- 2,000 a year, for the back of a benchtop pump. It carries the electrical connections, power supply and fan.
- Datum: middle of the case floor's underside; x to the right seen from behind, y up.
- Floor: 1.5 mm sheet; the panel stands on it. Its side flanges, 147.6 mm over both, rise to y 18; their rear ends slope from 3 mm inside the rear face at y 3 to 18.5 mm at the top.
- Cover: 147.6 mm wide inside, corner radius 10.8, foam-sealed at y 187.5. M4 screws enter from each side at y 38 and 158, 10 mm inside the rear face.
- Mains inlet at (48, 112): cut-out 27.5 x 47.5, snaps made for a 1.5 mm edge.
- M4 earth stud at (48, 66).
- Supply: M3 threads at x -50 and 12, y 95 and 169.
- 15-pin D-sub at (0, 19.9), jack posts 33.3 apart.
- Fan at (-42, 56): 37.4 bore, screws on a 32 square. It blows out; a 2.5 mm probe must not enter.
- Carrying: 200 N on ten cover screws, four here.
- Wiped with 70% ethanol.

Everything on this wall is held by a hole or an edge in thin sheet, so it is a laser-cut and folded panel. The inlet's snaps set the thickness at 1.5 mm. I use 304 stainless, which withstands ethanol.

The bottom edge turns inward as a 14 mm foot that lies on the floor and is spot welded to it. Each side has an 18 mm flange with two clinch nuts for the cover; at an even share each screw takes 200 / 10 = 20 N. The flanges end below the top 13 mm, where the panel's rounded corners follow the cover and leave room for the foam.

The fan blows through nine slots, 2 mm wide to stop the probe, with 1.6 mm webs between. Their lengths, 24 to 37 mm, follow the fan's round bore.

Beside the D-sub opening, each jack post's hole would leave a web of only 0.4 mm. A 2 mm slot removes it and joins the three openings.

The model, in CadQuery:

```python
"""Rear panel."""

from math import acos, radians, sin, tan
import cadquery as cq

WIDTH = 150
TOP = 200
FLOOR_Z = 10
SHEET, BEND_R, FLANGE, RELIEF, GAP = 1.5, 1.5, 18, 1.5, 0.3
COVER_T = 1.2
HALF = WIDTH / 2 - COVER_T  # half the width over the side flanges
KNUCKLE = BEND_R + SHEET
WEB = HALF - KNUCKLE  # half the flat between two flanges
SEAL_GAP = 1.3
REAR_H = TOP - COVER_T - SEAL_GAP - FLOOR_Z
EAR, EAR_R = 13, 9.75  # the ears fill the cover's round corners
NUT_IN = 10
CLINCH_HOLE = 5.4
LOW_SCREW_Z = 48
HIGH_SCREW_Z = 168
LAP = 14  # the rear panel's foot, spot welded to the floor
VENT = (2, 24)
FAN_AT = (-42, 56)
FAN_PITCH = 32
FAN_BORE = 37.4
GRILLE = 3.6
PCB_T = 1.6
CONTROL_RISE = 12
DSUB_PITCH, DSUB_UP, DSUB_CUT = 33.3, 6.3, (28.8, 11.4)  # D-sub, shell size A, mounted from behind
DSUB_Z = CONTROL_RISE + PCB_T + DSUB_UP  # height above the case floor's underside
INLET_AT, INLET_CUT, EARTH_AT = (48, 112), (27.5, 47.5), (48, 66)  # IEC 60320 C14
SUPPLY_AT = (-19, 132)
SUPPLY_HOLES = (74, 62)
REAR_FLANGES = (SHEET + KNUCKLE + GAP, REAR_H - EAR - RELIEF, (46, 0), [LOW_SCREW_Z - FLOOR_Z, HIGH_SCREW_Z - FLOOR_Z])


def flange_outline(start, end, mitres):
    """A side flange as (along, depth) corners."""
    a, b = ((FLANGE - KNUCKLE) * tan(radians(m)) for m in mitres)
    return [(start, KNUCKLE), (end, KNUCKLE), (end - b, FLANGE), (start + a, FLANGE)]


def side_flanges(start, end, mitres, nuts):
    bend_axis = (WEB, start, -KNUCKLE)
    quarter = cq.Workplane("XZ", origin=bend_axis).rect(KNUCKLE, KNUCKLE, centered=False).extrude(start - end)
    bend = (
        cq.Workplane("XZ", origin=bend_axis)
        .circle(KNUCKLE)
        .circle(BEND_R)
        .extrude(start - end)
        .intersect(quarter)
    )
    flat = (
        cq.Workplane("YZ", origin=(HALF, 0, 0))
        .polyline([(s, -d) for s, d in flange_outline(start, end, mitres)])
        .close()
        .pushPoints([(s, -NUT_IN) for s in nuts])
        .circle(CLINCH_HOLE / 2)
        .extrude(-SHEET)
    )
    return bend.union(flat).mirror("YZ", union=True)


def ear_plate(top):
    return (
        cq.Workplane("XY")
        .center(0, top - EAR / 2)
        .rect(2 * (HALF - SEAL_GAP), EAR)
        .extrude(-SHEET)
        .edges("|Z and >Y")
        .fillet(EAR_R)
    )


def rounded_cut(at, size, radius):
    return cq.Workplane("XY").center(*at).rect(*size).extrude(-SHEET).edges("|Z").fillet(radius)


def rear_holes():
    inlet = rounded_cut(INLET_AT, INLET_CUT, 1.5)
    earth = cq.Workplane("XY").center(*EARTH_AT).circle(2).extrude(-SHEET)
    supply = cq.Workplane("XY").center(*SUPPLY_AT).rarray(*SUPPLY_HOLES[::-1], 2, 2).circle(1.8).extrude(-SHEET)
    dsub = (
        rounded_cut((0, DSUB_Z), DSUB_CUT, 2)
        .union(cq.Workplane("XY").center(0, DSUB_Z).rect(DSUB_PITCH, 2).extrude(-SHEET))
        .union(
            cq.Workplane("XY")
            .pushPoints([(-DSUB_PITCH / 2, DSUB_Z), (DSUB_PITCH / 2, DSUB_Z)])
            .circle(1.85)
            .extrude(-SHEET)
        )
    )
    fan = cq.Workplane("XY").center(*FAN_AT).rarray(FAN_PITCH, FAN_PITCH, 2, 2).circle(2.3).extrude(-SHEET)
    for x in (GRILLE * k for k in range(-4, 5)):
        length = round(FAN_BORE * sin(acos(2 * x / FAN_BORE)))
        fan = fan.union(
            cq.Workplane("XY").center(FAN_AT[0] + x, FAN_AT[1]).slot2D(length, VENT[0], 90).extrude(-SHEET)
        )
    return inlet.union(earth).union(supply).union(dsub).union(fan)


panel = (
    cq.Workplane("YZ")
    .moveTo(SHEET, -LAP)
    .lineTo(2 * SHEET, -LAP)
    .lineTo(2 * SHEET, -SHEET - BEND_R)
    .tangentArcPoint((2 * SHEET + BEND_R, -SHEET), relative=False)
    .lineTo(REAR_H - EAR, -SHEET)
    .lineTo(REAR_H - EAR, 0)
    .lineTo(SHEET + KNUCKLE, 0)
    .tangentArcPoint((SHEET, -KNUCKLE), relative=False)
    .close()
    .extrude(WEB, both=True)
    .union(ear_plate(REAR_H))
    .union(side_flanges(*REAR_FLANGES))
    .cut(rear_holes())
)

result = panel
```
